Design the side nozzle of an oil diffusion pump. It turns oil vapour from the jet stack into a jet that drives gas into the backing arm.

- Mounting: a 10 mm radial hole in the stack's aluminium wall. The wall is a cylinder, 48 mm outside and 1.5 mm thick. The nozzle must stay put without loose parts, because the stack is lifted out and washed.
- Vapour passage: 28 mm² at its narrowest, then widening so that the vapour expands before it meets the gas.
- Opposite: the mouth of the arm, in a pump bore of 70.1 mm. Gas enters the jet through the space between nozzle and bore.
- Lifting out: with the nozzle fitted, nothing may reach beyond 34.5 mm from the stack's axis.
- Conditions: vacuum and silicone oil vapour, cycling between 20 and 250 °C.
- Load: only its own weight and handling.
- Output: 400 a year.

Throat and expansion cone must share an axis, so the nozzle is turned, with both bored in one chucking.

The throat is 6 mm, which gives 28 mm². Beyond the wall it opens to 10 mm over 8.5 mm, a half-angle of 13°, and the area grows 2.8 times.

It is pressed in. The seat is 10.08 mm in a 10 mm hole, with 30 shallow knurl grooves that let the soft wall grip. Nozzle and stack are both aluminium and grow almost equally, so heat does not loosen the fit. The seat is 5 mm long. The curved wall takes up about 2 mm of that, so the 0.5 mm lead-in chamfer comes out well clear inside.

An 11.5 mm shoulder stops against the outside of the stack and fixes how far the nozzle stands out. Its mouth is then 24 + 8.5 = 32.5 mm from the axis, and its outer corner 33 mm. That keeps it inside the lifting limit and leaves space for gas in front of the arm.

CAD program (CadQuery, mm):

```python
"""Ejector. Pressed into the stack's wall by its knurled seat.
Its shoulder lies on z = 0, 24 mm from the stack's axis, and its mouth points outward along +Z."""

import cadquery as cq

EJECTOR_D, EJECTOR_L, EJECTOR_SEAT, EJECTOR_SEAT_L, EJECTOR_THROAT, EJECTOR_MOUTH = 11.5, 8.5, 10, 5, 6, 10
PRESS, SEAT_TEETH, SEAT_KNURL = 0.08, 30, 0.15

seat, throat = (EJECTOR_SEAT + PRESS) / 2, EJECTOR_THROAT / 2

body = (
    cq.Workplane("XZ")
    .polyline([
        (throat, -EJECTOR_SEAT_L), (seat - 0.5, -EJECTOR_SEAT_L), (seat, -EJECTOR_SEAT_L + 0.5),
        (seat, 0), (EJECTOR_D / 2, 0),
        (EJECTOR_D / 2, EJECTOR_L), (EJECTOR_MOUTH / 2, EJECTOR_L), (throat, 0),
    ])
    .close()
    .revolve(360, (0, 0, 0), (0, 1, 0))
)

knurl = (
    cq.Workplane("XY")
    .polarArray(seat, 180 / SEAT_TEETH, 360, SEAT_TEETH)
    .polygon(4, 2 * SEAT_KNURL)
    .extrude(-EJECTOR_SEAT_L)
)

result = body.cut(knurl)
```
